Under the front of a toy vehicle, this part holds the driven axle and swivels endlessly about a vertical axis. Heights are from the floor, x and y from that axis.
- Sleeve above: 6.15 mm bore from z 22.7 to 33, narrowing by 0.55 degrees a side. Its lower end bears the weight, up to 2 N.
- Drive shaft: 2 mm, on the axis, turning inside the part. Above the part it has a 3.2 mm collar, which begins at z 32.6.
- Axle: 2 mm, along x at z 13. The wheel hubs begin at x ±10.7.
- Two bevel gears inside: 7.7 mm tip radius; the upper one's hub ends at z 21.
- A cap closes the part at z 13, with 2.6 mm holes at y ±12.2 and 3 mm pegs at (7.5, 10.6) and (-7.5, -10.6). Its 2.3 x 7 mm thread-forming screws reach 5.5 mm into the part.
- The well round it has 20 mm radius at its roof, z 27.2.
- Side push at the floor: up to 2 N, while turning. Dusty; greased at assembly.
- 100,000 a year.

Everything here slides: the journal in its sleeve, a shaft through the middle and an axle across. Acetal does all three with a little grease, so no bushes are needed.

The journal is 6 mm across and 9.6 mm long. A 2 N push at the floor acts 22.7 mm below the sleeve, so the sleeve's ends answer with 2 x 22.7/9.6, about 5 N above, and 7 N below. With 0.15 mm of play the part tilts by roughly 1 degree. The journal tapers by the sleeve's own 0.55 degrees, which is also its draft.

The body is an inverted box, 21 mm wide, which leaves 0.2 mm to each wheel hub, and 32 mm long, with 1.4 mm walls. It parts on the axle's centre, so each bearing is a half round and the axle is simply laid in. Two posts, tied to the end walls, take the cap's screws, and two inner corners locate its pegs.

The model, in CadQuery:

```python
"""Carrier."""

from math import radians, tan
import cadquery as cq

WALL, THIN = 1.5, 1.4
PILOT_D = 1.8
POST_D = 4.8
RUN_D = 2.2
NECK_D = 6
NECK_TOP = 32.3
WHEEL_D = 26
AXLE_Z = WHEEL_D / 2
CARRIER_R = 16
CARRIER_W = 21
CARRIER_TOP = 22.7
CAP_SCREW_Y = 12.2


def lean(height, angle):
    return abs(height) * tan(radians(angle))


def turned(points, at=(0, 0)):
    """Revolves a section of (radius, z) about the upright axis through at."""
    return cq.Workplane("XZ", origin=(*at, 0)).polyline(points).close().revolve(360, (0, 0, 0), (0, 1, 0))


def cone(d, wide, narrow, at, draft):
    """A round boss or room, d across at the height wide, drafted toward the height narrow."""
    return turned([(0, wide), (d / 2, wide), (d / 2 - lean(wide - narrow, draft), narrow), (0, narrow)], at)


def bore(d, low, high, at=(0, 0), edge=0.3):
    """A through hole with a lead-in at each end."""
    r = d / 2
    return turned([(0, low), (r + edge, low), (r, low + edge), (r, high - edge), (r + edge, high), (0, high)], at)


def pilot(at, mouth, end, d=PILOT_D):
    """A blind hole for a thread-forming screw."""
    lead = 0.3 if end > mouth else -0.3
    return turned([(0, mouth), (d / 2 + 0.25, mouth), (d / 2, mouth + lead), (d / 2, end), (0, end)], at)


def carrier_plan(inset=0):
    return (
        cq.Sketch()
        .circle(CARRIER_R - inset)
        .rect(CARRIER_W - 2 * inset, 2 * CARRIER_R + 1, mode="i")
        .vertices()
        .fillet(3 - inset)
        .reset()
    )


CAP_SCREWS = [(0, -CAP_SCREW_Y), (0, CAP_SCREW_Y)]

roof, neck = CARRIER_TOP - WALL, NECK_D / 2 - lean(NECK_TOP - CARRIER_TOP, 0.55)

base = cq.Workplane("XY", origin=(0, 0, AXLE_Z))
room = base.placeSketch(carrier_plan(THIN)).extrude(roof - AXLE_Z, taper=0.6)
carrier = base.placeSketch(carrier_plan()).extrude(CARRIER_TOP - AXLE_Z, taper=0.6).cut(room)

for at in CAP_SCREWS:
    rib_plane = cq.Plane(origin=(0, at[1] * 1.15, roof), xDir=(1, 0, 0), normal=(0, 0, -1))
    rib = cq.Workplane(rib_plane).rect(2.4, 2).extrude(roof - AXLE_Z, taper=0.6)
    carrier = (
        carrier.union(cone(POST_D + 0.2, roof, AXLE_Z, at, 0.6))
        .union(rib)
        .cut(pilot(at, AXLE_Z, roof - 1))
    )

carrier = carrier.union(
    turned([(0, CARRIER_TOP), (NECK_D / 2, CARRIER_TOP), (neck, NECK_TOP - 0.3), (neck - 0.3, NECK_TOP), (0, NECK_TOP)])
)
carrier = carrier.cut(bore(RUN_D, roof, NECK_TOP))

axle_seat = cq.Workplane("YZ", origin=(0, 0, AXLE_Z)).circle(RUN_D / 2).extrude(CARRIER_W / 2 + 1, both=True)
result = carrier.cut(axle_seat)
```
